A gearmotor has to hang under the side rail of a rover and carry its wheel. Take the frame's underside and the gearbox's face, which is upright and looks outboard, as datums.

- Rail: 20 mm wide, its slot for M4 nuts 20 mm inboard of the face.
- Gearbox: shaft 15 mm below the frame, in a boss 12 mm across and 6.5 mm long. Six M3 threads lie on a 31 mm circle centred 22 mm below the frame, two of them level with its centre. The round body, 36.8 mm across, has the same centre. Screws may enter 3 mm.
- Wheel: its inner side is 4 mm outboard of the face, and hollow to 36 mm from the shaft's axis.

At a step the wheel pushes up with 225 N, 27 mm outboard of the face. Peak torque is 3.13 N·m. We build 400 a year for dry outdoor use.

One face is level and the other upright, so a piece of stock angle already has the shape. I use 30 × 30 × 3 mm in 6061-T6, sawn 45 mm long, drilled from each leg's outer face, tumbled and anodised.

The upright leg sits outside the gearbox's face and leaves 1 mm to the wheel's inner side. The screw heads reach into the wheel's hollow. A 12.5 mm hole clears the boss. The leg ends 30 mm below the frame, so it reaches the upper four M3 threads; the lowest two lie at 35 mm. M3 × 6 screws through 3 mm of metal enter just the 3 mm allowed.

Two M4 pan-head screws 26 mm apart, put in before the gearbox covers them, hold the foot to the rail. The peak torque loads them by 3.13 / 0.026 = 120 N, and a step, which levers the foot about the rail's outer edge, by 225 × 37 / 10 / 2 = 416 N each. A second pair of holes, 5 mm inboard of the gearbox's face, is not used on this rail. The gearbox's top lies 22 − 18.4 = 3.6 mm below the frame, 0.6 mm under the foot; socket cap heads, 4 mm high, would hit its side.

That pair makes the weakest section, 36 × 3 mm. At a step it sees 225 × 32 / 54 = 133 MPa, about half of yield.

CAD program (CadQuery, mm):

```python
"""Motor bracket. The angle's heel is the x axis; the leg along y takes the gearbox, the leg along z lies under the frame."""

import math
import cadquery as cq

CLEAR = {3: 3.4, 4: 4.5, 5: 5.5}  # ISO 273 clearance holes
SHAFT_OFF = 7
FACE_PCD = 31
ANGLE, ANGLE_T, ANGLE_L = 30, 3, 45
MOUNT_PITCH, MOUNT_ROWS = 26, (20, 5)  # screw holes: along the rail, and inward from the gearbox's face
MOTOR_DROP = 22  # gearbox centre under the frame
FACE_SCREWS = 4  # the upper four of the gearbox's six threads
BOSS_HOLE = 12.5
FACE_HOLES = [(FACE_PCD / 2 * math.cos(math.radians(a)), FACE_PCD / 2 * math.sin(math.radians(a)) - SHAFT_OFF) for a in range(0, 360, 60)]


def row(pitch, count):
    """Evenly spaced places about zero."""
    return [(k - (count - 1) / 2) * pitch for k in range(count)]


BOSS_Y = MOTOR_DROP - SHAFT_OFF
UPRIGHT_HOLES = [(x, BOSS_Y - y) for x, y in FACE_HOLES[:FACE_SCREWS]]
FOOT_HOLES = [(x, ANGLE_T + inward) for inward in MOUNT_ROWS for x in row(MOUNT_PITCH, 2)]

bracket = (
    cq.Workplane("YZ")
    .polyline([(0, 0), (ANGLE, 0), (ANGLE, ANGLE_T), (ANGLE_T, ANGLE_T), (ANGLE_T, ANGLE), (0, ANGLE)])
    .close()
    .extrude(ANGLE_L / 2, both=True)
    .copyWorkplane(cq.Workplane("XY"))
    .pushPoints([(0, BOSS_Y)])
    .circle(BOSS_HOLE / 2)
    .pushPoints(UPRIGHT_HOLES)
    .circle(CLEAR[3] / 2)
    .cutBlind(ANGLE_T)
    .copyWorkplane(cq.Workplane("XZ"))
    .pushPoints(FOOT_HOLES)
    .circle(CLEAR[4] / 2)
    .cutBlind(-ANGLE_T)
)

result = bracket
```
